One bracket a year carries the servo that pans a robot's camera, on top of a mast of 15 mm square tube with 1.5 mm walls; an M3 screw crosses the tube 8 mm below its top, and the robot's deck ends 7.5 mm from the mast's axis. The screw runs toward the deck; its head passes the tube's outer wall through a 7.5 mm hole and bears on what is inside. The servo's output must stand upright on that axis; its body is 22.8 × 12.2 mm and reaches 16 mm below its ears, the output is 6.1 mm from one end, the ears' holes are 27.8 mm apart, and the lead leaves that same end 12 mm below the ears. The servo stalls at 0.7 N m, and it must be possible to change it with its lead attached.

Pocket, posts and plug in one piece would be slow to mill, but powder printing makes them without supports, and PA12 is tough enough for knocks.

Below, a plug of 11.7 mm square and 22 mm length goes into the tube's 12 mm opening. The square takes the pan torque: 0.7 N m across 11.7 mm is about 60 N. The plug is set 0.15 mm to one side, so that it lies on the wall the cross screw pulls it against.

Above a 3 mm floor, a 5 mm post stands under each ear, with a 1.7 mm pilot hole for a tapping screw. The pocket is open at the sides: the servo slides in sideways, and its lead follows through an open 4 mm slot. At 14 mm wide the bracket passes the deck's edge by 0.5 mm.

The model, in CadQuery:

```python
"""Pan bracket. Its plug sits in the mast; the cross screw clamps it to the wall at -y, where the deck lies.

The origin is on the mast's axis at the underside of the servo's ears, 19.3 mm above the mast's top.
"""

import cadquery as cq

M3_CLEAR = 3.4
POST_END_Z = (208, 260)  # heights of the M3 screws that cross the mast, counted like MAST_Z
SMALL = dict(long=22.8, pitch=27.8, rows=(0,), axis=6.1, post=5, pilot=1.7, cradle=14, lead=1)  # micro servo
SERVO_DOWN = 16
SERVO_PLAY = 0.3
LEAD_Z = -12
GROMMET, LEAD_SLOT_W, PILOT_DEPTH = (4.5, 3), 4, 8.5
CRADLE_R = 2
MAST, MAST_WALL, MAST_Z = 15, 1.5, (135, 268)
PAN_FLOOR, PLUG_L, PLUG_PLAY = 3, 22, 0.3
PAN_Z = MAST_Z[1] + PAN_FLOOR + SERVO_PLAY + SERVO_DOWN
BOTH = (-1, 1)


def ear_holes(servo):
    middle = servo["axis"] - servo["long"] / 2
    return [(middle + k * servo["pitch"] / 2, y) for k in BOTH for y in servo["rows"]]


def lead_root(servo):
    return cq.Vector(servo["axis"] + (servo["lead"] - 1) * servo["long"] / 2, 0, LEAD_Z)


def cradle_ends(servo):
    return servo["axis"] - servo["long"] - SERVO_PLAY - servo["post"], servo["axis"] + SERVO_PLAY + servo["post"]


def cradle(servo, back):
    """A back plate, and a post under each of the servo's ears; in the servo's own coordinates. The servo slides in from +y."""
    first, last = cradle_ends(servo)
    body = (
        cq.Workplane("XY", origin=((first + last) / 2, 0, back))
        .box(last - first, servo["cradle"], -back, centered=(True, True, False))
        .edges("|Z and >X")
        .fillet(CRADLE_R)
    )
    depth = SERVO_DOWN + SERVO_PLAY
    pocket = cq.Workplane("XY", origin=(servo["axis"] - servo["long"] / 2, 0, -depth)).box(
        servo["long"] + 2 * SERVO_PLAY, 2 * servo["cradle"], depth, centered=(True, True, False)
    )
    lead_slot = cq.Workplane("XY", origin=lead_root(servo) + cq.Vector(0, -GROMMET[0] / 2 - SERVO_PLAY, 0)).box(
        2 * servo["post"] + 1, servo["cradle"], LEAD_SLOT_W, centered=(True, False, True)
    )
    pilots = cq.Workplane("XY").pushPoints(ear_holes(servo)).circle(servo["pilot"] / 2).extrude(-PILOT_DEPTH)
    return body.cut(pocket).cut(lead_slot).cut(pilots)


back, plug = MAST_Z[1] - PAN_Z, MAST - 2 * MAST_WALL - PLUG_PLAY
mast_plug = (
    cq.Workplane("XY", origin=(0, -PLUG_PLAY / 2, back - PLUG_L))
    .box(plug, plug, PLUG_L, centered=(True, True, False))
    .faces("<Z")
    .edges()
    .chamfer(1)
)
cross_screw = (
    cq.Workplane("XZ", origin=(0, 0, POST_END_Z[1] - PAN_Z))
    .circle(M3_CLEAR / 2)
    .extrude(MAST, both=True)
)

result = cradle(SMALL, back).union(mast_plug).cut(cross_screw)
```
